Design the piece that carries a robot's tool shaft up and down from a ball screw standing 78 mm behind it. The shaft turns in this piece; the screw's nut is fixed to it.

Datum: shaft axis, x forward.

- Shaft: two angular contact bearings, 17 by 35 by 10 mm, flush ground for light preload, back to back, clamped on a 17 mm neck 34.5 mm long that also takes a 6 mm locknut.
- A plate under the lower bearing, with four M3 at x, y = ±15.5, keeps its grease in.
- Nut at x = -78: 39 mm body from below its flange, flange 41 by 52 mm on top, four M4 at ±13 and ±21 mm from its axis. It must be able to settle sideways before it is tightened.
- Force 500 N, up or down.
- Room: x from -104 to 26, 60 mm wide, inside a cover with a rounded front.
- It moves at 2.3 m/s, so mass counts.
- 1,000 a year.

The offset makes this a short cantilever: 500 N × 78 mm = 39 N m, which the two bearings must carry. They should stand apart, so I leave a lip between their outer rings. Between the inner rings goes a steel spacer, ground to within 0.003 mm of the lip's measured height: the locknut then clamps the rings, and the balls get only the preload that is ground into the bearings. Without the spacer the locknut's whole pull would go through the balls.

The neck sets the height. At 28 mm there is room for two seats 10.2 mm deep, a 7.6 mm lip and the locknut. Beside the bearings two walls of 8.5 mm remain; without counting the lip, 39,000 / 2,221 mm³ is 18 N/mm². Aluminium 6061-T6 bears that easily and keeps the bridge near 0.33 kg.

I mill it from bar, 125 by 52 mm. The nut's bore is 39.4 mm, so the nut can shift 0.2 mm each way to find the screw's axis. It is bored in one set-up with the lower bearing's seat. Chamfers of 8 mm on the front corners widen the gap to the rounded cover.

CAD program (FreeCAD, mm):

```python
"""Bridge."""

import FreeCAD as App
import Part
from FreeCAD import Vector

UP = Vector(0, 0, 1)
DOWN = Vector(0, 0, -1)


def corners(x, y, centre=0):
    return [(centre + x, y), (centre - x, y), (centre - x, -y), (centre + x, -y)]


PITCH = {3: 0.5, 4: 0.7}
RUN_OUT = 3  # pitches that a blind hole is drilled past its thread
LEAD_IN = 0.5  # chamfer on seats and spigots
SCREW_OFFSET = 78  # ball screw behind the tool shaft
BRIDGE_BEARING_D, BRIDGE_BEARING_W = 35, 10
BALL_NUT_SEAT_D = 39.4
BRIDGE_W, BRIDGE_H, BRIDGE_FRONT, BRIDGE_REAR, BRIDGE_CORNER, BRIDGE_LIP_D = 52, 28, 23, -102, 8, 30
BRIDGE_SUNK = 0.2
BRIDGE_SEAT_H = BRIDGE_BEARING_W + BRIDGE_SUNK
BRIDGE_NUT_BOLTS = corners(13, 21, -SCREW_OFFSET)
BRIDGE_RETAINER_BOLTS = corners(15.5, 15.5)


def drill(points, d, depth, z, into):
    """Blind threaded holes from height z into the part."""
    holes = []
    for x, y in points:
        start = Vector(x, y, z)
        holes.append(Part.makeCylinder(d / 2, depth, start, into))
        holes.append(Part.makeCylinder((d - PITCH[d]) / 2, depth + RUN_OUT * PITCH[d], start, into))
    return holes


def seat(x, d, depth, z, into):
    """A round seat with its lead-in."""
    start = Vector(x, 0, z)
    return [
        Part.makeCylinder(d / 2, depth, start, into),
        Part.makeCone(d / 2 + LEAD_IN, d / 2, LEAD_IN, start, into),
    ]


def bridge_outline():
    y = BRIDGE_W / 2
    points = [
        Vector(BRIDGE_REAR, -y, 0),
        Vector(BRIDGE_FRONT - BRIDGE_CORNER, -y, 0),
        Vector(BRIDGE_FRONT, -y + BRIDGE_CORNER, 0),
        Vector(BRIDGE_FRONT, y - BRIDGE_CORNER, 0),
        Vector(BRIDGE_FRONT - BRIDGE_CORNER, y, 0),
        Vector(BRIDGE_REAR, y, 0),
    ]
    return Part.Face(Part.makePolygon(points + points[:1]))


part = bridge_outline().extrude(Vector(0, 0, BRIDGE_H))

cutters = seat(0, BRIDGE_BEARING_D, BRIDGE_SEAT_H, 0, UP)
cutters += seat(0, BRIDGE_BEARING_D, BRIDGE_SEAT_H, BRIDGE_H, DOWN)
cutters.append(Part.makeCylinder(BRIDGE_LIP_D / 2, BRIDGE_H))
cutters += seat(-SCREW_OFFSET, BALL_NUT_SEAT_D, BRIDGE_H, BRIDGE_H, DOWN)  # the nut finds its place before it is tightened
cutters += drill(BRIDGE_NUT_BOLTS, 4, 11, BRIDGE_H, DOWN)
cutters += drill(BRIDGE_RETAINER_BOLTS, 3, 7, 0, UP)

for cutter in cutters:
    part = part.cut(cutter)

result = part.removeSplitter()
Part.show(result)
```
